- Four feet carry an upper guard frame of about 30 kg on the posts below; the frame must come off for service.
- Each foot stands on a cap plate 75 mm wide and 80 mm deep. Datum: the middle of the cap's outer edge. The cap has M6 threads, 6 mm deep, at x = ±20, y = 62.
- The frame's post, a 30 mm square tube, is welded on top at an outer corner: x = 7.5 to 37.5, y = 0 to 30. A rail of the same tube runs inward from it, flat on the foot. On the other hand of the machine, both are mirrored.
- The welded frames may miss each other by 2 mm.
- Heavy M6 washers are 17 mm across and 3 mm thick; M6 × 16 screws are in stock.
- 120 a year.

A frame that is 2 mm out must still bolt down, so the holes matter more than the strength. At 11 mm they give an M6 screw 2.5 mm in every direction, and the 17 mm washer still bridges them.

The rail covers the hole on its own side, so one screw holds each foot. I keep both holes, at x = ±20: the plate is then symmetrical, and one piece serves left and right.

It is 75 × 80 mm like the cap, with 3 mm corners, cut by laser from S235. At 6 mm it takes the weld of a 3 mm tube without much warping, and an M6 × 16 screw still fills the cap's thread: 16 − 3 − 6 = 7 mm.

CAD program (CadQuery, mm):

```python
"""Upper foot."""

import cadquery as cq

UPPER_FOOT_HOLE = 11
POST_CAP, POST_CAP_T, POST_CAP_BOLT = (75, 80), 6, (20, 62)

hole = UPPER_FOOT_HOLE

cap = (
    cq.Workplane("XY")
    .box(*POST_CAP, POST_CAP_T, centered=(True, False, False))
    .edges("|Z")
    .fillet(3)
    .cut(
        cq.Workplane("XY")
        .pushPoints([(x, POST_CAP_BOLT[1]) for x in (-POST_CAP_BOLT[0], POST_CAP_BOLT[0])])
        .circle(hole / 2)
        .extrude(POST_CAP_T)
    )
)

result = cap
```
